Each robot gripper has three of these side by side, 105 mm apart, so 1,200 are needed a year; each holds a row of 21 suction cups, 50 mm across and 1,350 mm long over their rims, and brings them their vacuum. From its middle, crossbars lie on top at ±300 and ±490 mm, and an ejector at -195 mm and a vacuum switch at 20 mm also stand on top; these two have G1/4 nipples 10 mm long, and the cups have G1/4 nipples 9.5 mm long. It may have to lift 60 kg of cartons alone, and its weight comes off the robot's payload.

A beam that is also an air duct suits an extruded profile. I use 6063-T6, 64 x 55 mm and sawn to 1,380 mm, with the cups at a 65 mm pitch.

A 19 mm channel runs through the middle web. That is the tapping size for G1/2, so the ends take their plug threads without drilling. The web is 28 mm wide, which leaves 7 mm beside each G1/4 port. Cup ports enter the channel from below; ejector and switch ports enter from above. The crossbars' M8 threads stop short of it.

Two hollow chambers beside the web bring the rail down to 7.3 kg. Between the inner crossbars, 60 kg bends it by about 0.02 mm, so the ports set its size, not the load.

The model, in FreeCAD:

```python
"""Vacuum rail."""

import FreeCAD as App
import Part
from FreeCAD import Vector

X, Z = Vector(1, 0, 0), Vector(0, 0, 1)
PITCH = {3: 0.5, 4: 0.7, 5: 0.8, 6: 1, 8: 1.25, 10: 1.5, 12: 1.75, 16: 2, 20: 2.5, 24: 3}
DRILL_POINT = 0.3  # of the diameter, at 118 degrees
G14_D = 13.16  # G1/4
G12_D = 20.96  # G1/2


def bore(at, out, d, depth):
    """A cylinder that goes depth into the part and stands 1 mm proud of it."""
    return Part.makeCylinder(d / 2, depth + 1, at - out * depth, out)


def tapped(x, d, depth):
    """A blind tapped hole in the top face, with its tap drill below the thread."""
    core = round(d - PITCH[d] + 0.01, 1) / 2
    floor = -depth - 3 * PITCH[d]
    point = 2 * core * DRILL_POINT
    thread = bore(Vector(x, 0, 0), Z, d, depth)
    drill = Part.makeCylinder(core, -floor, Vector(x, 0, floor))
    tip = Part.makeCone(0, core, point, Vector(x, 0, floor - point))
    return thread.fuse([drill, tip])


RAIL_L = 1380
RAIL_W = 64
RAIL_H = 55
CHANNEL_D = 19
CHANNEL_Z = -35
CUPS = 21
CUP_PITCH = 65
CUP_X = [CUP_PITCH * (k - (CUPS - 1) / 2) for k in range(CUPS)]
BAR_X = (-490, -300, 300, 490)
EJECTOR_X = -195
SWITCH_X = 20


def oblong(y0, y1, z0, z1, radius, length):
    """A bar along X with rounded long edges."""
    bar = Part.makeBox(length, y1 - y0, z1 - z0, Vector(-length / 2, y0, z0))
    return bar.makeFillet(radius, [e for e in bar.Edges if e.BoundBox.XLength > length / 2])


rail = oblong(-RAIL_W / 2, RAIL_W / 2, -RAIL_H, 0, 3, RAIL_L)

cuts = []
for way in (1, -1):
    y0, y1 = sorted((way * 14, way * (RAIL_W / 2 - 4)))
    cuts.append(oblong(y0, y1, 5 - RAIL_H, -5, 3, RAIL_L + 2))
cuts.append(Part.makeCylinder(CHANNEL_D / 2, RAIL_L + 2, Vector(-RAIL_L / 2 - 1, 0, CHANNEL_Z), X))  # the vacuum channel
rail = rail.cut(cuts)

# The G1/4 holes run 1 mm past their depth, into the channel
holes = [bore(Vector(x, 0, -RAIL_H), -Z, G14_D, 16 + 1) for x in CUP_X]
holes += [bore(Vector(x, 0, 0), Z, G14_D, 30 + 1) for x in (EJECTOR_X, SWITCH_X)]
holes += [tapped(x, 8, 17) for x in BAR_X]
holes += [bore(out * (RAIL_L / 2) + Z * CHANNEL_Z, out, G12_D, 17) for out in (X, -X)]

result = rail.cut(holes).removeSplitter()
Part.show(result)
```
